A screwed joint between a bottle and the filter top above it must hold 0.6 bar of vacuum, and this part seals it and also stops the screw. Taking the top's flat seat as datum, the seat reaches from Ø38.4 out to a Ø42.2 pocket wall that is 1.2 mm deep; the bottle's rim, flat from Ø39.6 to Ø42, rises towards it on a thread of 4 mm pitch, turned by a gloved hand with at most 2 N·m. The part must stay in the pocket while the top is handled upright without the bottle, may touch sterile media at 4 to 50 °C, and is gamma sterilised; 300,000 a year.

Both mating faces are rigid plastic, so the seal must be soft. Silicone stays so over the whole temperature range and after gamma. A plain flat ring can be die cut from 2 mm sheet, with no mould.

At 2 mm it stands 0.8 mm out of the pocket, so the rim meets rubber well before it could meet plastic. A squeeze of 0.4 mm is 20% of the thickness and takes 0.4 / 4 × 360 = 36° of turn, which a hand can judge.

The outside is Ø42.6, 0.2 mm a side over the pocket, so that the ring holds itself in. The band is 3 mm wide, which cuts cleanly. Its bore of Ø36.6 leaves the inner 0.9 mm beyond the seat unsupported, but the rim bears only where the seat backs it.

CAD program (build123d, mm):

```python
"""Neck gasket."""

from build123d import *

GASKET_T = 2
GASKET_W = 3
GASKET_GRIP = 0.2
POCKET_R = 21.1
GASKET_R = POCKET_R + GASKET_GRIP
radius = GASKET_R
thickness = GASKET_T
bore = GASKET_R - GASKET_W

with BuildPart() as flat:
    with BuildSketch():
        Circle(radius)
        if bore:
            Circle(bore, mode=Mode.SUBTRACT)
    extrude(amount=thickness)

result = flat.part
```
